- Top half of a coupling that turns a chair's spindle. A carousel brings each spindle in sideways, and its two rollers must enter, be driven, and leave on the far side.
- Datum: the drive's axis and the top of its 160 mm disc; y is the rollers' path.
- Rollers: 26 mm across, at y = ±45, undersides 51.8 mm up; the bar that holds them is 77.8 mm up.
- They may arrive up to 20° askew, and their path is slightly curved.
- The spindle may stand 6 mm off the drive's axis in any direction. Along y its rollers can slide; in x this piece must float that far on the carrier below.
- Carrier: 50 × 90 mm, 30 high, with two 12 mm rods along x at y = ±14, 15 mm up. Springs on the rods, 17 mm across, fill 30 mm on each side.
- Torque limit 190 N m.
- 40 a year, in overspray.

The head is a turned disc of S355, 160 mm across and 62 mm high, riding 1 mm above the drive's disc. The rest is milled and drilled.

On top, a slot 19 mm deep runs right across. It is 26.5 mm wide where the rollers work, so they have 0.5 mm of play, and eased by 2 mm a side between those places for their curved path. Both mouths flare to about 63 mm at the rim and pull a skewed pair straight.

Underneath, a 62 × 110 mm pocket lets the carrier move 6 mm each way, and its walls are the stops. A crossing pocket, 110 × 64 mm, holds the springs. Both are 31 mm deep, which leaves a 12 mm floor under the slot. The rods sit in reamed 12 mm holes, each held by an M5 set screw.

At 190 N m each roller presses with 190/0.09 = 2.1 kN. That contact, about 730 MPa, would mark S355 slightly. Only a jam should reach it.

The part in CadQuery (millimetres):

```python
"""Drive head. The dog's rollers run through the slot as the carousel indexes; both mouths flare, and pull straight a dog that stands up to 20 degrees off.

z = 0 is the head's underside, 1 mm above the top of the drive's disc."""

import cadquery as cq

T16 = 15.88
EDGE = 0.5  # lead-in chamfer of turned edges


def both(points):
    """The points and their mirror images about x = 0, in order round an outline."""
    return [*points, *((-x, y) for x, y in reversed(points))]


DOG_R = 45
DOG_ROLLER = 26
THROAT = DOG_ROLLER / 2 + 0.25  # the slot closes on the rollers where they stand, and is eased between them for their curved path
DISC_Z, HEAD_D, HEAD_TOP, HEAD_GAP, HEAD_SLOT_DEEP = 522, 160, 601, 1, 19
HEAD_Z = DISC_Z + T16 + HEAD_GAP
FLOAT = 6
SLOT_FLANK = [(THROAT + 2, 15), (THROAT, DOG_R - FLOAT), (THROAT, DOG_R + FLOAT), (THROAT + 2, DOG_R + FLOAT + 5), (THROAT + 30, 86)]
HEAD_SLOT = both([*((x, -y) for x, y in reversed(SLOT_FLANK)), *SLOT_FLANK])
CARRIER = (50, 90, 30)
GUIDES = (-14, 14)
GUIDE_Z = CARRIER[2] / 2 - HEAD_GAP
GUIDE_SCREWS = [(66, y) for y in GUIDES]
CENTRING_SPRING = dict(wire=1.6, outer=17, active_coils=5, free_length=40, fitted_length=30)  # four make 14 N a mm
HEAD_POCKET_DEEP = CARRIER[2] + 1
HEAD_POCKETS = [(CARRIER[0] + 2 * FLOAT, CARRIER[1] + 20, 9), (CARRIER[0] + 2 * CENTRING_SPRING["fitted_length"], 64, 9)]  # the carrier's, whose walls stop it, and the springs'


def head_pocket():
    pocket = cq.Workplane("XY")
    for length, width, r in HEAD_POCKETS:
        pocket = pocket.union(
            cq.Workplane("XY")
            .rect(length, width)
            .extrude(HEAD_POCKET_DEEP)
            .edges("|Z")
            .fillet(r)
        )
    return pocket


top = HEAD_TOP - HEAD_Z
head = cq.Workplane("XY").circle(HEAD_D / 2).extrude(top).faces("<Z or >Z").edges().chamfer(EDGE)
slot = cq.Workplane("XY", origin=(0, 0, top - HEAD_SLOT_DEEP)).polyline(HEAD_SLOT).close().extrude(HEAD_SLOT_DEEP)
guide_holes = (
    cq.Workplane("YZ", origin=(0, 0, GUIDE_Z))
    .pushPoints([(y, 0) for y in GUIDES])
    .circle(12 / 2)
    .extrude(HEAD_D / 2, both=True)
)
# threads stand at their major diameter
screw_holes = cq.Workplane("XY").pushPoints(GUIDE_SCREWS).circle(5 / 2).extrude(GUIDE_Z - 3)

result = head.cut(slot).cut(head_pocket()).cut(guide_holes).cut(screw_holes)
```
